When a pallet has passed over a folded lever, something must set the lever upright again. That is this spring's only job.

Origin: the lever's pivot. Forward is -y, where the lever folds.
- It sits on a 10 mm pin, in a lever pocket 10.5 mm wide.
- The fixed side offers a floor 14 mm below the pivot that ends in an edge 14 mm forward.
- The pocket's back wall is 12 mm behind the pivot, measured square to the lever. At rest the lever leans 20 degrees forward. It folds 70 degrees further.
- The lever weighs about 300 g, with its centre of mass within 25 mm of the pivot.
- At rest a damper holds the lever forward with about 400 N mm; the spring must stay well below that.
- No separate fasteners.
- Dust, 5 to 60 °C, up to 2 million folds; 1,500 springs a year.

The lever's weight asks for at most 3 N x 25 mm = 75 N mm when folded, and the damper allows well under 400 N mm at rest. A wound spring of 1.2 mm steel wire fits between.

About 6.2 turns at a mean radius of 6.6 mm give 82 N mm per radian. The spring is wound 50 degrees further open than it sits, so it gives 71 N mm at rest and 171 N mm folded. Bending stress is then about 1,000 N/mm2, acceptable for spring wire of this size.

The coil is 12 mm inside, which leaves 1 mm round the pin, and 9.2 mm wide in the 10.5 mm pocket.

The lower leg runs forward to the floor's edge, bends over it at radius 2.4 and hooks 5 mm down. The upper leg stands straight up, 15 mm long, and bears on the pocket's back wall. Both ends hold by shape alone.

CAD program (build123d, mm):

```python
"""Torsion spring."""

import math
from build123d import *

BLOCK_FRONT = -43
NOTCH_FLOOR = 19.5
PIVOT_Y = -29
PIVOT_H = 33.5
LEVER_SWING = 20
POCKET_BACK = 12
TORSION_WIRE = 1.2
COIL_R = 6.6
COIL_PITCH = 1.3
COIL_TURNS = 6
HOOK_R = 2.4
HOOK_L = 5
HOOK_INSET = (HOOK_R - TORSION_WIRE / 2) / math.sqrt(2)
HOOK_CENTRE = (BLOCK_FRONT - PIVOT_Y + HOOK_INSET, NOTCH_FLOOR - PIVOT_H - HOOK_INSET)
LOWER_LEG = math.sqrt(math.hypot(*HOOK_CENTRE) ** 2 - (COIL_R + HOOK_R) ** 2)
LEG_SLOPE = math.degrees(math.atan2(-HOOK_CENTRE[1], -HOOK_CENTRE[0]) - math.atan2(COIL_R + HOOK_R, LOWER_LEG))
COIL_ANGLE = 360 * COIL_TURNS + 90 - LEG_SLOPE
COIL_L = COIL_PITCH * COIL_ANGLE / 360
SWING = math.radians(LEVER_SWING)
UPPER_LEG = (POCKET_BACK - (COIL_R + TORSION_WIRE / 2) * math.cos(SWING)) / math.sin(SWING)
HOOK_TIP = (COIL_L / 2, HOOK_CENTRE[0] - HOOK_R, HOOK_CENTRE[1] - HOOK_L)
UPPER_TIP = (-COIL_L / 2, COIL_R, UPPER_LEG)

slope = math.radians(LEG_SLOPE)
heading = Vector(0, math.cos(slope), math.sin(slope))
coil_start = Vector(COIL_L / 2, COIL_R * math.sin(slope), -COIL_R * math.cos(slope))
with BuildPart() as spring:
    with BuildLine():
        hook = Line(HOOK_TIP, Vector(HOOK_TIP) + (0, 0, HOOK_L))
        bend = TangentArc(hook @ 1, coil_start - heading * LOWER_LEG, tangent=(0, 0, 1))
        Line(bend @ 1, coil_start)
        with BuildLine(mode=Mode.PRIVATE):
            helix = Helix(COIL_PITCH, COIL_L, COIL_R, lefthand=True)
        coil = Plane((COIL_L / 2, 0, 0), x_dir=(0, coil_start.Y, coil_start.Z), z_dir=(-1, 0, 0)) * helix
        points = [coil @ (k / 100) for k in range(101)]
        Spline(*points, tangents=[heading, (0, 0, 1)], tangent_scalars=[1, 1])
        Line(coil @ 1, UPPER_TIP)
    with BuildSketch(Plane(HOOK_TIP, z_dir=(0, 0, 1))):
        Circle(TORSION_WIRE / 2)
    sweep()

result = spring.part
```
